A floor-cleaning robot backs up into its docking station over this piece, which lies on the floor in front of the station's base. Datum: the station's back at y = 0, its middle at x = 0, the floor at z = 0.

- The base has a tongue 284 wide that ends at y = −258 with 10 mm corners. Its top rises toward the back at 7°, from z = 17.5 at that end; the robot must roll on without a step.
- Beside the tongue the base ends at y = −160. It is 409 wide there, and from x = ±150 outward its slope banks up by 9 over 50, as far as side plinths 40 high at x = ±182.
- Two base pegs at (±172, −176), 10 across, stand up to z = 14 on pads 24 wide whose tops are at z = 4.1.
- Robot: 4 kg, tyres 20 wide at x = ±117.5, often wet. Its rim clears the slope by 17.
- It may arrive a little off line.
- Room: forward to y = −440.
- 50,000 a year.

The piece has to carry the base's 7° slope down to the floor. From 17.5 mm at the tongue it reaches a 1.5 mm lip after 130 mm, so the front edge lies at y = −388.

It is an ABS moulding from a two-plate mould, with a 3.5 mm skin on ribs 1.4 mm thick. Ribs at x = ±108 and ±124 run under the tyres. Wet tyres need an edge to bite on, so the tracks have cross grooves 4.5 mm wide and 1 mm deep, every 8 mm.

From x = 150 outward the surface banks up by 9 mm over 50 mm, which steers a stray wheel back. That stays well below the robot's rim at 17 mm.

Two sockets with a bore of 10.3 × 11.9 mm, longer along x, go over the pegs, and notches 26 mm wide with ceilings at z = 4.4 clear their pads by 1 mm sideways and 0.3 mm in height. The ramp therefore lifts off without tools. A gap of 0.3 mm at the floor follows the tongue all round; the draft on both mouldings opens it to 0.7 mm at the top of the tongue's end.

The tongue centres the ramp, and the pegs hold it fore and aft. Round 10.3 mm bores would go over the pegs' tapered tips but could jam before the ramp is down. The pegs stand 344 mm apart, and at their feet such bores would allow 0.3 mm of difference in that distance; shrinkage that scatters by ±0.1% in each moulding makes it up to 0.7 mm. Both sockets and their bosses are therefore drawn out by 0.8 mm each way along x, which leaves 0.95 mm on either side of a peg. At most 0.93 mm is needed: 0.34 mm for the scatter at each peg, and 0.58 mm for the ramp's play on the tongue, where the same scatter can add 0.28 mm to the gap of 0.3 mm. The notches' 1 mm covers that too.

The part in FreeCAD (millimetres):

```python
"""Ramp."""

import math
import FreeCAD as App
import Part
from FreeCAD import Vector

DRAFT = 0.6
GAP = 0.3  # between mouldings that nest
RIB = 1.4
ROOT_R = 1  # in inside corners
WALL = 3.5
HALF_W = 205
BASE_Z = (0.6, 40)
SEAM_Y, RAMP_Y, RAMP_R, RAMP_LIP, SLOPE = -160, -388, 48, 1.5, 7
BANK_X, BANK_H, BANK_NOSE = (150, 200), 9, 17
TRACK = [(94, -381), (146, -381), (132, -310), (132, -262), (100, -262), (100, -310)]
TRACK_PITCH, TRACK_GROOVE = 8, 4.5
TONGUE_X, TONGUE_Y = 142, -258  # the base reaches under the robot
RAMP_PEGS = [(-172, -176), (172, -176)]
SOCKET_SLOT = 0.8  # the pegs' sockets are drawn out so far each way, for the scatter of shrinkage and the play on the tongue


def sind(angle):
    return math.sin(math.radians(angle))


def tand(angle):
    return math.tan(math.radians(angle))


def slot(d, at, reach):
    """A circle drawn out along x, by reach each way."""
    a, b, y, r = at[0] - reach, at[0] + reach, at[1], d / 2
    left = Part.Arc(Vector(a, y + r, 0), Vector(a - r, y, 0), Vector(a, y - r, 0)).toShape()
    right = Part.Arc(Vector(b, y - r, 0), Vector(b + r, y, 0), Vector(b, y + r, 0)).toShape()
    low = Part.makeLine(Vector(a, y - r, 0), Vector(b, y - r, 0))
    high = Part.makeLine(Vector(b, y + r, 0), Vector(a, y + r, 0))
    return Part.Wire([left, low, right, high])


def outline(points):
    """A polygon; a third number is that corner's own radius."""
    places = [Vector(p[0], p[1], 0) for p in points]
    corners, edges = [], []
    for k, point in enumerate(points):
        here, radius = places[k], point[2] if len(point) > 2 else 0
        back = (places[k - 1] - here).normalize()
        on = (places[(k + 1) % len(places)] - here).normalize()
        half = math.degrees(back.getAngle(on)) / 2
        leg = radius / tand(half)
        middle = here + (back + on).normalize() * (radius * (1 / sind(half) - 1))
        corners.append((here + back * leg, middle, here + on * leg))
    for k, (a, middle, b) in enumerate(corners):
        if (a - b).Length > 1e-6:
            edges.append(Part.Arc(a, middle, b).toShape())
        following = corners[(k + 1) % len(corners)][0]
        if (b - following).Length > 1e-6:
            edges.append(Part.makeLine(b, following))
    return Part.Wire(edges)


def polygon(points):
    return Part.Face(Part.makePolygon(points + points[:1]))


def prism(first, last, start, end):
    """A drafted solid, from the first profile at start to the last at end."""
    return Part.makeLoft([first.translated(Vector(0, 0, start)), last.translated(Vector(0, 0, end))], True, True)


def ramp_z(y):
    return RAMP_LIP + (y - RAMP_Y) * tand(SLOPE)


def under(points):
    """All that lies below a line of (y, z) points, across the whole station."""
    x = HALF_W + 100
    section = [*points, (points[-1][0], -80), (points[0][0], -80)]
    return polygon([Vector(-x, y, z) for y, z in section]).extrude(Vector(2 * x, 0, 0))


def under_slope(drop=0):
    return under([(y, ramp_z(y) - drop) for y in (RAMP_Y - 10, 10)])


def under_ramp(drop=0):
    """Below the slope and the banks that funnel the robot in."""
    start, z = RAMP_Y - 10, ramp_z(RAMP_Y - 10) - drop
    half = [(BANK_X[0], z), (BANK_X[1], z + BANK_H), (HALF_W + 10, z + BANK_H), (HALF_W + 10, -90)]
    section = polygon([Vector(x, start, h) for x, h in half + [(-x, h) for x, h in half[::-1]]])
    banked = section.extrude(Vector(0, 1, tand(SLOPE)) * (10 - start))
    return banked.common(under([(y, RAMP_LIP + (y - RAMP_Y) * tand(BANK_NOSE) - drop) for y in (start + 1, 9)]))


def ramp_outline(inset=0):
    x, tongue, seam = HALF_W - 0.5 - inset, TONGUE_X + GAP + inset, SEAM_Y - GAP - inset
    half = [(x, RAMP_Y + inset, RAMP_R - inset), (x, seam), (tongue, seam), (tongue, TONGUE_Y - GAP - inset, 10 + GAP + inset)]
    return outline(half + [(-p[0], *p[1:]) for p in half[::-1]])


def ramp_block(inset, start, end):
    return prism(ramp_outline(inset), ramp_outline(inset + (end - start) * tand(DRAFT)), start, end)


def peg_slot(d, at, start, end, draft):
    return prism(slot(d, at, SOCKET_SLOT), slot(d - 2 * (end - start) * tand(draft), at, SOCKET_SLOT), start, end)


top = BASE_Z[1]
socket_z = BASE_Z[0] + WALL
ramp = ramp_block(0, 0, top).common(under_ramp())

room = ramp_block(WALL + ROOT_R, -6, top).common(under_ramp(WALL + ROOT_R)).Solids[0]
room = room.makeOffsetShape(ROOT_R, 0.0001, inter=True, join=0)  # with round edges

low, high = RIB / 2, RIB / 2 + top * tand(DRAFT)
rib = [(-low, 0), (low, 0), (high, top), (-high, top)]
ribs = [
    polygon([Vector(x + u, RAMP_Y, z) for u, z in rib]).extrude(Vector(0, SEAM_Y - RAMP_Y, 0))
    for x in (-188, -156, -124, -108, -81, -54, -27, 0, 27, 54, 81, 108, 124, 156, 188)
]
ribs += [
    polygon([Vector(-HALF_W, y + u, z) for u, z in rib]).extrude(Vector(2 * HALF_W, 0, 0))
    for y in (-320, -288, -244, -204)
]
bosses = [peg_slot(15, at, socket_z, top, -DRAFT) for at in RAMP_PEGS]
ramp = ramp.cut(room.cut(ribs + bosses))

sockets = [peg_slot(10 + GAP, at, socket_z, top, DRAFT).common(under_ramp(WALL)) for at in RAMP_PEGS]
ramp = ramp.cut(sockets)

# clear of the pegs' pads
ramp = ramp.cut([Part.makeBox(26, SEAM_Y - (y - 11), socket_z + GAP + 1, Vector(x - 13, y - 11, -1)) for x, y in RAMP_PEGS])

count = int((TRACK[3][1] - TRACK[0][1]) / TRACK_PITCH) + 1
bands = [
    Part.makeBox(2 * HALF_W, TRACK_GROOVE, top, Vector(-HALF_W, TRACK[0][1] + TRACK_PITCH * k, 0))
    for k in range(count)
]
for s in (-1, 1):
    track = polygon([Vector(s * x, y, 0) for x, y in TRACK]).extrude(Vector(0, 0, top))
    ramp = ramp.cut(track.common(bands).cut(under_slope(1)))

result = ramp.removeSplitter()
Part.show(result)
```
